A trolley carrier is open on one side, so this one member has to join its front and rear arms along the closed side. The arms are steel boxes 80 mm wide with 1,297 mm between them, and the member runs beneath both, its centre line about 0.5 m from the vehicle's middle. Across the vehicle it may fill the space from 410 to 550 mm off the middle. Towing jerks of 10 kN act along the middle, at the height of the couplings, 145 mm above the arms' undersides. The load adds 3.1 kN·m of upright bending and 0.8 kN·m of twist. On the last carrier of a train, which tows nothing, half of the load lies on a prong welded under the member's middle, and makes that 3.8 kN·m and 2.0 kN·m. A 16 mm cable has to run inside the member and leave on the load's side through an M25 gland, 42 mm from the rear end. Yearly quantity: 150.

The towing force is the larger problem, because it acts half a metre to one side: 10 kN x 0.5 m = 5 kN·m, bending the member sideways. A closed box also resists the twist and hides the cable.

An S355 section of 100 x 80 x 6 mm, laid with its 100 mm across the vehicle, sees about 90 MPa from towing and 63 MPa from the load. The couplings also lie 145 + 40 = 185 mm above its centre line, and 10 kN x 0.185 m = 1.85 kN·m bends it upright with another 38 MPa. A pull takes that off the load's share, but a jerk that pushes, as in braking, adds it. With the direct force that makes some 195 MPa at the corner, against a yield point of 355 MPa. The twist adds only 10 MPa of shear.

On the last carrier the load gives 77 MPa, and the twist 24 MPa of shear. Only some 2 kN of the towing force gets that far back, so the corner there sees about 105 MPa.

It is sawn square to 1,457 mm, the gap plus both arms, so that each arm rests on it over its full width and can be welded there. The open ends let the cable in at the front. The only machining is a 25 mm hole in the inner wall for the gland, at mid-height and 42 mm from the rear end.

The part in CadQuery (millimetres):

```python
"""Spine, stood on its rear end: z runs forward, x toward the load and y down."""

import cadquery as cq

FRONT_Y = 113
PAD_T = 20
FRAME_ARM = (80, 120, 6)
REAR_ARM_Y = FRONT_Y + PAD_T
ARM_GAP = 1297
SPINE = (100, 80, 6)
SPINE_L = ARM_GAP + 2 * FRAME_ARM[0]
GLAND_Y = REAR_ARM_Y + 42


def hollow_section(size, length):
    """A box section along z, from 0 to length on its axis."""
    w, h, wall = size
    outer = cq.Workplane("XY").rect(w, h).extrude(length).edges("|Z").fillet(2 * wall)
    inner = (
        cq.Workplane("XY")
        .rect(w - 2 * wall, h - 2 * wall)
        .extrude(length)
        .edges("|Z")
        .fillet(wall)
    )
    return outer.cut(inner)


gland_hole = (
    cq.Workplane("YZ", origin=(SPINE[0] / 2, 0, 0))
    .moveTo(0, GLAND_Y - REAR_ARM_Y)
    .circle(25 / 2)
    .extrude(-SPINE[2])
)  # for a cable gland M25

result = hollow_section(SPINE, SPINE_L).cut(gland_hole)
```
